A swimming capsule ends in a ring through which its tail rod passes. Design that ring. Distances run aft from the rod's upright pivot axis.

- It enters a bonded mouth, 9.2 mm across with a flat 4.3 mm above the axis, whose end face is at 3.4 mm.
- It holds down a soft seal's rim, 6.2 to 8.4 mm across. The rim's free rear face is at 2.7 mm and must be pressed to 2.3 mm.
- The seal's fold behind the rim is 6.6 mm across and reaches 3.85 mm.
- Outside, it continues the hull from 10.6 mm across at 3.4 mm to 6.2 mm at 5 mm, where the hull ends.
- The 0.7 mm rod swings sideways and must stop at 20 degrees each way, with up to 2.3 N on the stop.
- Water must reach the seal freely and air must escape.
- Stomach fluid at 37 °C; 20 a year.

One small piece clamps the seal, closes the hull's line and stops the tail. I print it on its flat end in a biocompatible resin, and post-cure it, as it is swallowed.

The spigot is 9.0 mm across and 1.1 mm long, with a flat at 4.2 mm, so it has 0.1 mm for glue all round and can only go in one way up. Its front face stands at 2.3 mm and gives the rim its 0.4 mm of squeeze.

The bore is 7 mm round the seal's fold and slopes in to a 6 mm opening, which lets the water in and most of the air out. A little air can stay above the opening's edge if the seal goes in dry. The hull's taper leaves the rim only 0.1 mm thick at the very end, so it needs care in handling.

Two ears, 1.4 mm high, stand into the opening from the sides. Their faces lie along the rod at 20 degrees, so it meets a face and not a corner. The rod pushes each ear back into the wall, 20 degrees off square: 2.3 N on the ear's section of about 1 mm² is 2.3 MPa, and the 0.8 N of it that points forward, on a 1 mm lever, adds 7 MPa at the root. The resin breaks in bending at about 80 MPa.

CAD program (CadQuery, mm):

```python
"""Tail cap. An open ring: its spigot squeezes the boot's rim, and the stern is open 6 mm across, so that the water reaches the boot and the air leaves.
Two ears, whose faces lie along the swung rod, are the tail's stops; nothing else comes near the rod.
A station (x) is a distance behind the capsule's nose tip, and the rod's pivot axis is at x = 33. The boot is the soft seal, and the bobbin is the part
whose mouth the cap enters."""

from math import cos, radians, sqrt, tan
import cadquery as cq

HIP_R, HIP_TO = 7.75, 28.5
STERN_CURVE = [(HIP_TO, HIP_R), (31.5, 7.6), (34.1, 6.8), (36.4, 5.3), (38, 3.1)]
STERN_SLOPE = -2.5
BARREL_END_X, CAP_X, HULL_LENGTH = (x for x, _ in STERN_CURVE[2:])
WALL = 0.6
LEAD_IN = 0.2
GLUE = 0.1
CAP_SEAT_R, CAP_KEY_Z = 4.6, 4.3  # the bobbin's mouth and the key flat that clocks the cap
CAP_ROOM = [(36.6, 3.5), (37.5, 3)]  # it slopes in to the open stern
STOP_X, STOP_HEIGHT = 37.3, 1.4  # the two ears in the stern
PIVOT_X, SWING = 33, 20
BOOT_X = BARREL_END_X
BOOT_RIM_T = 1.6
BOOT_SQUEEZE = 0.4
ROD_D = 0.7

stern = (
    cq.Workplane("XY")
    .moveTo(HIP_TO, 0)
    .lineTo(*STERN_CURVE[0])
    .spline(STERN_CURVE[1:], tangents=[(1, 0), (1, STERN_SLOPE)], includeCurrent=True)
    .lineTo(HULL_LENGTH, 0)
    .close()
    .revolve(360, (0, 0, 0), (1, 0, 0))
)
shell = stern.intersect(
    cq.Workplane("XY", origin=(CAP_X, 0, 0)).box(HULL_LENGTH + WALL - CAP_X, 3 * HIP_R, 3 * HIP_R, centered=(False, True, True))
)

front, mouth_r = BOOT_X + BOOT_RIM_T - BOOT_SQUEEZE, CAP_ROOM[-1][1]
stops = [(x, (x - PIVOT_X) * tan(radians(SWING)) + ROD_D / 2 / cos(radians(SWING))) for x in (STOP_X, HULL_LENGTH)]
ears = (
    cq.Workplane("XY")
    .polyline([*stops, (HULL_LENGTH, CAP_SEAT_R), (STOP_X, CAP_SEAT_R)])
    .close()
    .extrude(STOP_HEIGHT / 2, both=True)
    .mirror("XZ", union=True)
)

spigot_r, flat = CAP_SEAT_R - GLUE, CAP_KEY_Z - GLUE
half_flat = sqrt(spigot_r**2 - flat**2)
spigot = (
    cq.Workplane("YZ", origin=(front, 0, 0))
    .moveTo(-half_flat, flat)
    .threePointArc((0, -spigot_r), (half_flat, flat))
    .close()
    .extrude(CAP_X - front)
    .faces("<X")
    .edges()
    .chamfer(LEAD_IN / 2)
)
room = (
    cq.Workplane("XY")
    .polyline([(front, 0), (HULL_LENGTH, 0), (HULL_LENGTH, mouth_r), *CAP_ROOM[::-1], (front, CAP_ROOM[0][1])])
    .close()
    .revolve(360, (0, 0, 0), (1, 0, 0))
)

result = shell.union(spigot).cut(room).union(shell.intersect(ears))
```
